- Backs up the compression spring of a safety pawl and closes the front of the pawl's housing.
- The housing is two cheeks, 16 thick and 44 apart, with flat front edges 45 high. Each has an M8 thread, 31 deep, in the middle of its edge, level with the spring's axis.
- Datum: the plane of those edges, on the spring's axis.
- Spring: 32 outside, 72 long when free. Its far end sits 48 behind the datum plane. It must be 52 long when fitted, and then pushes 1,080 N.
- The fitter has no press, and must be able to compress the spring with the fixing bolts.
- A moving boom passes 40 below the axis.
- Dusty shop; 20 a year.

With the far seat 48 mm back and a fitted length of 52 mm, the spring needs a pocket 4 mm deep. I sink it 33 mm across, so it also keeps the spring from wandering.

The blank is sawn S235 flat bar, 84 x 45 x 12 mm. It overlaps the cheeks by 4 mm on each side, matches the height of their edges, and clears the boom by 17.5 mm. Two 9 mm holes stand 60 mm apart, on the centres of the cheeks.

Assembly decides the bolts. With the spring free the bridge stands 20 mm off the cheeks, so an M8 x 40 bolt has 40 - 12 - 20 = 8 mm in the thread. That is enough to draw it down by turns.

Bending is slight: 1,080 N x 60 / 4 = 16 N m. If I count only the 8 mm left under the pocket, that makes 34 MPa.

The part in CadQuery (millimetres):

```python
"""Spring bridge. Its bolts are long enough to draw the spring up from its free length."""

import cadquery as cq

PAWL_GAP = 44
CHEEK_T = 16
BRIDGE_T, BRIDGE_H, BRIDGE_POCKET = 12, 45, 4
SPRING_D = 32
PIN_GRIP = PAWL_GAP + 2 * CHEEK_T
CLEAR = {3: 3.4, 4: 4.5, 5: 5.5, 6: 6.6, 8: 9, 10: 11, 12: 13.5, 14: 15.5, 16: 17.5, 20: 22}
SIDES = (-1, 1)

pocket = cq.Workplane("XY").circle((SPRING_D + 1) / 2).extrude(BRIDGE_POCKET)

result = (
    cq.Workplane("XY")
    .box(PIN_GRIP + 8, BRIDGE_H, BRIDGE_T, centered=(True, True, False))
    .faces(">Z")
    .workplane()
    .pushPoints([(s * (PAWL_GAP + CHEEK_T) / 2, 0) for s in SIDES])
    .hole(CLEAR[8])
    .cut(pocket)
)
```
